Side wall of a drone's battery cage. The same piece, turned round, serves left and right. x runs along the cage from its middle, y outward from its centre line, z up from the floor.

- Guides a pack 82 mm wide that slides in along x, its top at z 30.
- M3 screws come up through the floor at y 46: two at x ±12, and two at x ±55 that also carry the camera, 31 N each in a hard landing.
- Posts of 6 mm stand at x ±63, y 46.
- On one side it carries the main power socket's holder: two M3 screws at x 40 and 52, z 20, driven inward against a face at y 66.45. The socket below reaches up to z 15.85.
- On the other it holds an XT30 socket, 10.2 x 5.2 x 6.5 mm, mouth down, at x -46, y 54, z 16.
- The battery leads need a tie point near the middle.
- 600 a year.

Guide, brackets and screw bosses point in different directions, and 600 a year doesn't repay a mould with slides. I print it in PA12 powder.

The guide is a smooth wall, 2 mm thick and 24 mm high, with its face at y 42. The pack gets 1 mm of play each side and can't catch on the posts, which stand 1 mm further back. At 118 mm long it fits between the posts, and its ends are bevelled to lead the pack in.

Threads in printed nylon wear, so each screw gets a threaded insert in a 4 mm hole, in bosses 8 mm wide.

An arm 8 mm deep reaches out to y 66.45 at the top. It has holes for the two inserts of the socket's holder and a pocket for the XT30. A ledge above the pocket takes the push when someone plugs in. The pocket is open below, so the socket is glued in to stay there when the plug is pulled. A 3 mm bar between the middle bosses takes the leads' tie.

The part in build123d (millimetres):

```python
"""Cage side. The pack's smooth guide. It stands on z = 0 with its screws on y = 0; bosses, tie bridge and the sockets' bracket lie outside, toward -y."""

from build123d import *

CAGE_W = 100
POST_Y = 46
PAYLOAD_X = 55
SIDE_L, SIDE_H, SIDE_T, SIDE_SCREW_PITCH = 118, 24, 2, 24
SIDE_BOSS, SIDE_BOSS_H, SIDE_RIB_X, SIDE_LEAD = 8, 14, 29, (4, 1.3)  # the guide face is tangent to the bosses, 1 ahead of the posts
INSERT_D, INSERT_L = 4, 6
SIDE_INSERT_XS = (-PAYLOAD_X, -SIDE_SCREW_PITCH / 2, SIDE_SCREW_PITCH / 2, PAYLOAD_X)
PLUG_T = 13
CRADLE_X, CRADLE_L, CRADLE_WALL, CRADLE_PLAY, CRADLE_SCREW_PITCH = 46, 20, 3, 0.15, 12
BRACKET_H = 8  # the cage side's bracket roofs the cradle
BRACKET_Y = CAGE_W / 2 + CRADLE_WALL + PLUG_T + 3 * CRADLE_PLAY
OUTLET, OUTLET_Y = (10.2, 5.2, 6.5), 54  # the payload's XT30 socket, in the left bracket
ON_FLOOR = (Align.CENTER, Align.CENTER, Align.MIN)
HANGING = (Align.CENTER, Align.CENTER, Align.MAX)

face, reach, (lead_l, lead_w) = SIDE_BOSS / 2, POST_Y - BRACKET_Y, SIDE_LEAD
from_face = (Align.CENTER, Align.MAX)
with BuildPart() as part:
    with BuildSketch():
        for x, length, width in ((0, SIDE_L, SIDE_T), (SIDE_RIB_X, 4, SIDE_BOSS), (PAYLOAD_X, SIDE_BOSS, SIDE_BOSS)):
            with Locations((x, face)):
                Rectangle(length, width, align=from_face)
    extrude(amount=SIDE_H)
    with BuildSketch():
        with Locations(*[(x, 0) for x in SIDE_INSERT_XS]):
            Circle(SIDE_BOSS / 2)
            Rectangle(SIDE_BOSS, face, align=(Align.CENTER, Align.MIN))
    extrude(amount=SIDE_BOSS_H)
    with Locations((0, 1.5 - face, SIDE_BOSS_H)):
        Box(SIDE_SCREW_PITCH, 3, SIDE_BOSS, align=HANGING)  # the leads' tie goes round this bridge
    with BuildSketch(Plane.XY.offset(SIDE_H)):
        Polygon((SIDE_RIB_X, face), (SIDE_RIB_X, -face), (CRADLE_X - CRADLE_L / 2, reach), (CRADLE_X + CRADLE_L / 2, reach),
                (CRADLE_X + CRADLE_L / 2, face), align=None)
    extrude(amount=-BRACKET_H)
    with BuildSketch():
        Polygon((SIDE_L / 2 - lead_l, face), (SIDE_L / 2, face - lead_w), (SIDE_L / 2, face), align=None)
        mirror(about=Plane.YZ)
    extrude(amount=SIDE_H, both=True, mode=Mode.SUBTRACT)
    with Locations((CRADLE_X, POST_Y - OUTLET_Y, SIDE_H - BRACKET_H)):
        Box(OUTLET[0] + 2 * CRADLE_PLAY, OUTLET[1] + 2 * CRADLE_PLAY, OUTLET[2], align=ON_FLOOR, mode=Mode.SUBTRACT)
        Box(OUTLET[0] - 1.4, OUTLET[1] - 1.4, BRACKET_H, align=ON_FLOOR, mode=Mode.SUBTRACT)
    with Locations(*[(x, 0) for x in SIDE_INSERT_XS]):
        Hole(INSERT_D / 2, INSERT_L + 1.5)
    with Locations(Pos(CRADLE_X, reach, SIDE_H - BRACKET_H / 2) * Rot(90, 0, 0)), GridLocations(CRADLE_SCREW_PITCH, 0, 2, 1):
        Hole(INSERT_D / 2, INSERT_L + 1.5)

result = part.part
```
